A welding robot's lower arm carries a steel pin that meets one of two iron stops if the shoulder overruns. We need the cushion on that pin, 400 a year.

- Distances run along the pin from its flat seat on the arm, which is 56 mm across at its narrowest.
- The pin's shank is 35.96 mm in diameter. Its collar, 42 mm across, starts at 38 mm.
- The stops have flat faces parallel to the pin. One covers the pin from 9 mm outward, the other from 13 mm, both past the collar.
- At the ends of normal travel the pin's centre is 34 and 32.6 mm from these faces. The cushion must not touch yet, but must meet them within 3° more. The pin closes in by at least 3.1 mm a degree.
- Worst push: 22 kN, from the motor's peak and the arm's weight.
- Indoors, with grease and welding dust.

The cushion has to give, spring back and put up with grease, so I choose polyurethane. A plain sleeve does the job, and at 400 a year I cut it from tube and pay for no mould.

The bore is 36 mm, which slides onto the shank. A length of 38 mm fills the space between seat and collar, so the sleeve can't wander.

The outside is the real choice. It must stay under 65 mm to clear the nearer stop in normal travel, and above about 49 to meet the farther one within 3°. The seat backs up to 56. I take 54, which leaves 5.6 mm clear at the nearer stop and touches about 2° past each end.

The full 22 kN over 36 x 25 mm is 24 MPa, more than I would ask the sleeve to hold. It stands 6 mm proud of the collar, so after that much squeeze steel meets iron. How much of a full-speed blow it softens is to be tested.

The model, in build123d:

```python
"""Stop buffer, about the pin's axis: the arm's seat is at y = 107, and outward is -y, to the collar at y = 69."""

import math
from build123d import *

def box(u0, u1, v0, v1):
    return [(u0, v0), (u1, v0), (u1, v1), (u0, v1)]


arm_inner = 108
buffer_d = 54
buffer_seat = arm_inner - 1
buffer_end = 66
stop_pin_d = 36
stop_pin_head = 3
FLOOR = Location()
AXES = {"X": ((0, 1, 0), (0, 0, 1), (1, 0, 0)), "Y": ((1, 0, 0), (0, 0, 1), (0, 1, 0)), "Z": ((1, 0, 0), (0, 1, 0), (0, 0, 1))}
CENTRE = ((0, 0),)


def spot(axis, level, at=(0, 0)):
    u, v, w = map(Vector, AXES[axis[-1]])
    return u * at[0] + v * at[1] + w * level


def corners(points, r=0):
    """Each corner as one point, or as the start, middle and end of its arc."""
    out = []
    for a, p, b in zip([points[-1], *points], points, [*points[1:], points[0]]):
        radius, here = p[2] if len(p) > 2 else r, Vector(*p[:2])
        back, ahead = (Vector(*a[:2]) - here).normalized(), (Vector(*b[:2]) - here).normalized()
        half = math.acos(max(-1, min(1, back.dot(ahead)))) / 2
        arc = [here + back * (radius / math.tan(half)), here + (back + ahead).normalized() * (radius / math.sin(half) - radius), here + ahead * (radius / math.tan(half))] if radius else [here]
        out.append([(q.X, q.Y) for q in arc])
    return out


def sketch(points, r, place):
    bends, edges = [[place(q) for q in corner] for corner in corners(points, r)], []
    for here, there in zip(bends, [*bends[1:], bends[0]]):
        if len(here) == 3:
            edges.append(Edge.make_three_point_arc(*here))
        if (there[0] - here[-1]).length > 1e-6:
            edges.append(Edge.make_line(here[-1], there[0]))
    return Face(Wire(edges))


def turned(axis, profile, spots=CENTRE, mode=Mode.ADD, frame=FLOOR):
    """A profile of (radius, level) revolved about an axis through each spot."""
    solid = revolve(sketch(profile, 0, lambda q: spot(axis, q[1], (q[0], 0))), Axis((0, 0, 0), spot(axis, 1)), mode=Mode.PRIVATE).solid()
    add([frame * Pos(spot(axis, 0, at)) * solid for at in spots], mode=mode)


def rod(axis, start, end, d, spots=CENTRE, mode=Mode.ADD, bore=0):
    turned(axis, box(bore / 2, d / 2, start, end), spots, mode)


with BuildPart() as buffer:
    rod("Y", buffer_end + stop_pin_head, buffer_seat, buffer_d, bore=stop_pin_d)

result = buffer.part
```
